- A bus plug switch hangs on its duct by arms like this. Each guides the plug over a side rail and carries a screwed clamp that hooks behind the rail.
- Datum: the duct's middle plane and its face; depths count behind the face.
- Rail: outer edge 132.5 mm from the middle, 46 to 66 mm deep. The clamping place is 40 mm long. The duct's body stays within 120 mm of the middle.
- Plug: a steel box whose back is flat to 107 mm from the middle. The bracket may hold it at most 3 mm off the duct's face.
- Clamp: a plate outside the bracket, on an M6 screw 40.5 mm deep. Two tabs, 3 mm wide and 27 mm apart, point inward at 31.5 mm depth and move away from the box as the slack clamp swings clear. Its toe passes under the bracket's end.
- Load: 180 N at the rail's edge, pulling the plug off.
- Indoors, dry. 3,000 a year.

A 180 N pull beside the box bends the foot, so that sets the section. I use 2.5 mm S355, 37 mm wide: 180 N x 37.5 mm from the middle of the weld lap / 38.5 mm³ = 175 MPa, half of yield. It is laser cut, bent at 3.75 mm inside radius, spot welded and powder coated.

- **Foot:** it laps the flat of the box's back by 24 mm, for the welds.
- **Strap:** its inner face stands 133 mm from the middle, 0.5 mm off the rail, so it guides the plug on. It ends 62.5 mm deep, 3.5 mm short of the rail's rear edge, which lets the clamp's toe pass.
- **Two slots, 3.5 x 31 mm:** with 0.25 mm play beside each tab they stop the clamp turning with its screw, and their length lets it tilt.
- **8.7 mm hole:** it takes a clinch nut, as the plate alone would give M6 only two and a half threads.

An 18 x 15 mm window lies between the slots.

The model, in build123d:

```python
"""Clamp bracket. z = 0 lies 72.5 mm behind the duct's face, and z runs toward the box; the duct's middle is at y = 135.5."""

from build123d import *

PLATE = 2.5
PLATE_R = 1.5 * PLATE  # inside radius of a bend in C45 or S355
CLINCH_HOLE = 8.7
LENGTH = 430
STAND = 75
BRACKET_W = 37
BRACKET_FOOT = 52.5
BRACKET_END = 10
GUIDE_PITCH, GUIDE_W, GUIDE_TOP, GUIDE_END = 27, 3.5, 64, 33
SIGHT_WINDOW = (18, 15)
CLAMP_Z = 32


def holes(d, places, plane=Plane.XY, depth=LENGTH):
    """Round holes that reach both ways from a plane."""
    with Locations(plane), Locations(*places):
        Cylinder(d / 2, 2 * depth, mode=Mode.SUBTRACT)


def bent(plane, line, t, width, radii=None):
    """A strip bent along a centre line, half of its width to each side of the plane. Inside radii are t unless given."""
    radii = radii or [t] * (len(line) - 2)
    with BuildPart() as strip:
        with BuildSketch(plane):
            with BuildLine():
                FilletPolyline(*line, radius=[r + t / 2 for r in radii])
            trace(line_width=t)
        extrude(amount=width / 2, both=True)
    return strip.part


def bracket():
    """A strap with two guide slots and a hole for the clamp's nut; its outer face is y = 0, and its foot points to +y."""
    mid = PLATE / 2
    with BuildPart() as strap:
        add(bent(Plane.YZ, [(BRACKET_FOOT, STAND - mid), (mid, STAND - mid), (mid, BRACKET_END)], PLATE, BRACKET_W, [PLATE_R]))
        with BuildSketch(Plane.XZ), Locations((0, (GUIDE_TOP + GUIDE_END) / 2)), GridLocations(GUIDE_PITCH, 0, 2, 1):
            SlotOverall(GUIDE_TOP - GUIDE_END, GUIDE_W, rotation=90)
        extrude(amount=-PLATE, mode=Mode.SUBTRACT)
        holes(CLINCH_HOLE, [(0, CLAMP_Z)], Plane.XZ)
    return strap.part


with BuildPart() as strap:
    add(bracket())
    with BuildSketch(Plane.XZ), Locations((0, GUIDE_TOP - SIGHT_WINDOW[1] / 2)):
        RectangleRounded(*SIGHT_WINDOW, 1.5)
    extrude(amount=-PLATE, mode=Mode.SUBTRACT)

result = strap.part
```
